Job: hold a 12 g camera in a quadcopter's nose and let it tilt from level to 45° up. Heights and distances are in mm from the pivot, with the camera level.
- The pivot is an M2 x 18 screw with a lock nut, through a fixed knuckle 6 wide that reaches 7.2 up.
- Beside the knuckle is a flat foot, 2.2 below the pivot, for end stops. It has a hollow of 3.6 radius about the pivot.
- The lens axis is 15 up. The lens head is 14 across and 4.5 long; behind it come a thinner neck of 3.5 and a case 19 square.
- A deck lies 24.8 up.
- One key, from one side, must free and fix the angle. The camera must stay in place, and nearly upright, while the screw is eased.
- A finger may push the lens with 30 N against either stop.

Build 100 a year.

One screw is quickest to set, so the pivot screw clamps everything. The cradle is therefore a split ring on two legs. The legs stand 6.5 mm apart, 0.25 mm clear of the knuckle on each side. Tightening closes that play, which grips the knuckle and draws the ring, reamed to 13.95 mm, onto the lens head. A hexagon pocket holds the nut.

With the screw eased, shape keeps the camera. A lip 0.35 mm high catches behind the lens head, and the case rests on two heels with 0.2 mm of play, so it rolls by about 1.5° at most. The lip spans only 60° under the crown, so that the ring can spring over the head with the screw out. Ream from the front, with a reamer that has a short 45° lead, and take its full diameter only 4.5 mm deep: run right through, it would cut the lip off.

PETG gives the ring its spring, and printing on the front face makes it flex along the layers. Its top is an arc of 24.2 mm about the pivot, 0.6 mm under the deck. The legs' flat toes stop it level and their 45° heels at full tilt; 30 N puts about 12 MPa on the toes.

The model, in OpenSCAD:

```openscad
// Camera cradle. A split ring on two legs. With the pivot screw out, the ring springs open to take the lens past its lip.
// With the screw in, even eased, lip and heels keep the camera; drawn up, it closes the ring on the lens and the legs on the knuckle.

$fn = 96;
eps = 0.01;

NUT_POCKET_AF = 4.1;  // each nut is pushed into a pocket and can't turn
NUT_LEAD_IN = 0.3;
LEAD_IN = 0.4;
CAMERA_W = 19;  // its case
LENS_D = 14;  // the head of its lens
PIVOT_H = 5.2;
PIVOT_HOLE_D = 2.2;
BASE_T = 3;
KNUCKLE_W = 6;
CRADLE_W = 16.4;
CRADLE_FRONT = 4;
FORK_PLAY = 0.25;  // each leg as printed; the pivot screw closes it, and that stroke clamps the lens
HEAD_SEAT_D = 4.2;
HEAD_SEAT_DEPTH = 0.6;
PIVOT_NUT_DEPTH = 1.4;  // the screw stands two pitches out of its nut when eased, three when tight
RING_BACK = 2;
LEG_END_R = 3.3;
LENS_H = 15;
LENS_BORE = LENS_D - 0.05;  // reamed
LENS_SEAT = 4.5;  // length of the bore that takes the lens's head
LIP_H = 0.35;  // a lip under the ring's crown catches behind the lens's head; low and short, so that the ring springs back once the head is past
LIP_ARC = 60;
HEEL_BACK = 7;  // the camera's case lies on both heels
SHELF_PLAY = 0.2;  // this play lets it roll by about 1.5° at most
RING_D = 19.6;
NECK_R = 10;
THROAT_ANGLE = 35;  // the bore runs into the fork at this slope
CROWN_R = 24.2;  // the ring's top is an arc about the pivot, which passes under the top plate
TILT_MAX = 45;  // toes and heels meet the base before the camera meets anything

gap = KNUCKLE_W + 2 * FORK_PLAY;
drop = PIVOT_H - BASE_T;
knee = drop * tan(TILT_MAX / 2);
heel = [HEEL_BACK, (HEEL_BACK - knee) * tan(TILT_MAX) - drop];
shelf = LENS_H - CAMERA_W / 2 - SHELF_PLAY;
top = LENS_H + RING_D / 2;
bore = LENS_BORE / 2;
throat_x = bore * cos(THROAT_ANGLE);
throat_y = -bore * sin(THROAT_ANGLE);
seat = LENS_SEAT - CRADLE_FRONT;

module face() {
    difference() {
        // rounds the necks between ring and legs
        offset(r = -NECK_R) offset(delta = NECK_R) union() {
            translate([0, LENS_H]) circle(d = RING_D);
            translate([-CRADLE_W / 2, -PIVOT_H]) square([CRADLE_W, PIVOT_H + LENS_H]);
        }
        translate([0, LENS_H]) {
            circle(bore);
            polygon([[-throat_x, throat_y], [0, -bore / sin(THROAT_ANGLE)], [throat_x, throat_y]]);
        }
        square([gap, 2 * LENS_H], center = true);
    }
}

// the toe stops it upright, the heel at full tilt
module side() {
    difference() {
        intersection() {
            union() {
                polygon([
                    [-CRADLE_FRONT, -drop],
                    [knee, -drop],
                    heel,
                    [HEEL_BACK, shelf - LEAD_IN],
                    [HEEL_BACK - LEAD_IN, shelf],
                    [RING_BACK, shelf],
                    [RING_BACK, top],
                    [-CRADLE_FRONT, top]
                ]);
                circle(LEG_END_R);
            }
            circle(CROWN_R, $fn = 192);
        }
        circle(d = PIVOT_HOLE_D);
    }
}

// lead-in for the lens
module lens_lead_in() {
    translate([0, RING_BACK, LENS_H]) rotate([90, 0, 0]) translate([0, 0, -eps])
        cylinder(r1 = bore + LEAD_IN + eps, r2 = bore - LEAD_IN, h = 2 * LEAD_IN + eps);
}

// lip, ramped on both sides and rooted in the ring
module lip() {
    translate([0, 0, LENS_H]) rotate([-90, 0, 0]) rotate([0, 0, -90 - LIP_ARC / 2])
        rotate_extrude(angle = LIP_ARC)
            polygon([
                [bore + LEAD_IN, seat - LEAD_IN],
                [bore - LIP_H, seat + LIP_H],
                [bore - LIP_H, RING_BACK - LIP_H],
                [bore, RING_BACK],
                [bore + 2 * LEAD_IN, RING_BACK]
            ]);
}

module head_seat() {
    translate([-CRADLE_W / 2 - eps, 0, 0]) rotate([90, 0, 90])
        cylinder(d = HEAD_SEAT_D, h = HEAD_SEAT_DEPTH + eps);
}

// pocket for the nut, so that one key sets the tilt
module nut_pocket() {
    translate([CRADLE_W / 2, 0, 0]) rotate([90, 0, 90]) rotate([0, 0, 30]) {
        translate([0, 0, -PIVOT_NUT_DEPTH])
            cylinder(d = NUT_POCKET_AF / cos(30), h = PIVOT_NUT_DEPTH + eps, $fn = 6);
        translate([0, 0, -NUT_LEAD_IN])
            cylinder(d1 = NUT_POCKET_AF / cos(30),
                     d2 = (NUT_POCKET_AF + 2 * (NUT_LEAD_IN + eps)) / cos(30),
                     h = NUT_LEAD_IN + eps, $fn = 6);
    }
}

module cradle() {
    difference() {
        union() {
            difference() {
                intersection() {
                    rotate([90, 0, 0]) linear_extrude(2 * RING_D, center = true) face();
                    rotate([90, 0, 90]) linear_extrude(2 * RING_D, center = true) side();
                }
                lens_lead_in();
            }
            lip();
        }
        head_seat();
        nut_pocket();
    }
}

cradle();
```
